A robot looks ahead with two sonar transducers, mounted on the front of its body. Design what holds them. Datum: centre of the mounting area, x to the side and y up, on the outside of a 2 mm sheet panel.

- Transducers: 43 mm in diameter, 12 mm deep, 9 g each, centred at x = ±36, y = −14. Their faces must not stand proud. The panel has 46 mm holes behind them.
- A 5 mm pilot lamp sits at x = −50, y = 41, with an 8 mm hole behind it.
- The panel has four 4.5 mm holes at x = ±68, y = ±55. No screw heads may show in front.
- The flat area is 190 mm wide and reaches 71 mm up and 71 mm down.
- Light knocks only, indoors.
- Ten needed yearly.

Screws that must not show in front have to come from behind, so the holder needs thread of its own. A 6 mm plate of 6061-T6 gives M4 more than eight turns and lets each transducer's face sit 1 mm below the front.

The plate is 152 × 127 mm, inside the 190 × 142 mm of flat panel. It is laser-cut in one pass, then tapped at the four corners, 8 mm from the side edges.

The transducer holes are 43.2 mm, a close fit for gluing, with 28.8 mm of metal between them. The rest of each transducer's depth passes through the panel's larger hole. The lamp has a 5.2 mm hole; its collar stops against the back.

Each side edge has a half-round notch, 10 mm across, and the corners have a 3 mm radius.

The part in CadQuery (millimetres):

```python
"""Sonar plate."""

import cadquery as cq

SONAR_SIZE = (152, 127, 6)
SONAR_EYES = [(-36, -14), (36, -14)]
SONAR_EYE_D = 43
SONAR_LAMP = (-50, 41)
SONAR_BOLTS = [(x, y) for x in (-68, 68) for y in (-55, 55)]
SONAR_NOTCH, SONAR_NOTCH_Y = 10, -7  # a half round in each side edge

result = (
    cq.Workplane("XY")
    .box(*SONAR_SIZE, centered=(True, True, False))
    .edges("|Z")
    .fillet(3)
    .faces(">Z")
    .workplane(origin=(0, 0, 0))
    .pushPoints(SONAR_EYES)
    .hole(SONAR_EYE_D + 0.2)
    .pushPoints([SONAR_LAMP])
    .hole(5.2)
    .pushPoints([(x * SONAR_SIZE[0] / 2, SONAR_NOTCH_Y) for x in (-1, 1)])
    .hole(SONAR_NOTCH)
    .pushPoints(SONAR_BOLTS)
    .hole(4)
)
```
